- Hinge pin for an arm in a robot's wheel suspension.
- It passes two fixed cheeks, each 9.5 mm thick with a reamed 16 mm hole, 50 mm apart on their inner faces.
- Between them turns a 49 mm hub with two lined bushes of 16 mm bore, their centres 14.5 mm to each side of the middle.
- The hub brings 2.0 kN across the pin and a tilting moment of 45 N·m.
- The pin goes in from one side only and must be removable for service. A DIN 6799 clip of size 12, 1.3 mm thick, is in stock.
- Cheeks are powder coated, so allow 1 mm over their nominal width.
- Dry, indoors, with some dust.
- Yearly need: 4,000.

One-sided fitting calls for a head at one end and the clip at the other. The head is 22 mm across and 4 mm thick. From its face to the groove is 70.06 mm: 50 + 2 × 9.53 + 1 mm for coating and play. The groove is 12 mm in diameter and 1.35 mm wide, and 4.6 mm of pin remains beyond it.

The more heavily loaded cheek takes 1.0 kN plus 45 / 0.0595 = 0.76 kN. At 15.3 mm from cheek to bush centre this bends the pin with 27 N·m, or 67 MPa in a 16 mm section. C45 carries that easily.

The pin is turned from bar. Its shank is 15.96 mm, so it slides through both cheeks and bushes by hand. A 1 mm chamfer guides it in. It is zinc plated against rust.

The part in CadQuery (millimetres):

```python
"""Pivot pin."""

import cadquery as cq

T10 = 9.53
CHEEK_PLAY = 1  # end play of what goes between or through two welded cheeks
SWING_GAP = 50
PIN_D, PIN_L, PIN_HEAD, PIN_GROOVE, CLIP_T = 16, 76, (22, 4), 12, 1.3  # the groove takes a DIN 6799 12 clip
PIN_GRIP = SWING_GAP + 2 * T10 + CHEEK_PLAY


def revolved(profile):
    """Revolves (radius, z) corners about z."""
    return cq.Workplane("XZ").polyline(profile).close().revolve(360, (0, 0), (0, 1))


r, groove, end = PIN_D / 2 - 0.02, PIN_GROOVE / 2, PIN_GRIP + CLIP_T + 0.05
pin = revolved([(0, -PIN_HEAD[1]), (PIN_HEAD[0] / 2, -PIN_HEAD[1]), (PIN_HEAD[0] / 2, 0), (r, 0), (r, PIN_GRIP), (groove, PIN_GRIP), (groove, end), (r, end), (r, PIN_L - 1), (r - 1, PIN_L), (0, PIN_L)])

result = pin
```
